Four rollers guide a film carriage up a steel mast. Each turns on a 6201 ball bearing, and the part asked for here closes the end of its pin.
- It clamps the bearing's inner ring, 12 mm bore and about 18.4 mm across its face, and must not touch the outer ring.
- An M6 button-head screw (head 10.5 mm across, 3.3 high) goes through it into the carriage.
- The side wall of the steel track stands 8.5 mm beyond the bearing's face. When the film pulls the carriage sideways, this part slides along that wall, which is painted steel.
- Side force: 120 N, which may all fall on one of the four. Sliding speed: 5 m/min.
- No one will oil it. 1,000 a year.

Here a clamping washer has to be a sliding shoe as well. Phosphor bronze still runs without regular oiling where the track's paint wears through to the steel, and is hard enough not to creep under the screw, which a plastic cap might do.

The cap is 18 mm across, so it presses on the inner ring only. It is 8 mm high and leaves 0.5 mm to the track's wall, enough to run free and little enough to keep the carriage from wandering.

The screw's head must never reach the wall. It sits in an 11.5 mm recess on a 3 mm floor, and ends 1.7 mm below the sliding face, which is also the wear allowance. The ring that remains has about 120 mm² inside its chamfer, so 120 N press it with only 1 MPa. Its outer edge is chamfered to ride over dirt. All of it is turned from one end of a bar.

CAD program (CadQuery, mm):

```python
"""Guide cap."""

import cadquery as cq

LEAD_IN = 0.5
GUIDE_CAP = 8

cap = (
    cq.Workplane("XY")
    .circle(18 / 2)
    .extrude(GUIDE_CAP)
    .faces(">Z")
    .edges()
    .chamfer(LEAD_IN)
    .faces(">Z")
    .workplane()
    .cboreHole(6.2, 11.5, GUIDE_CAP - 3)
)

result = cap
```
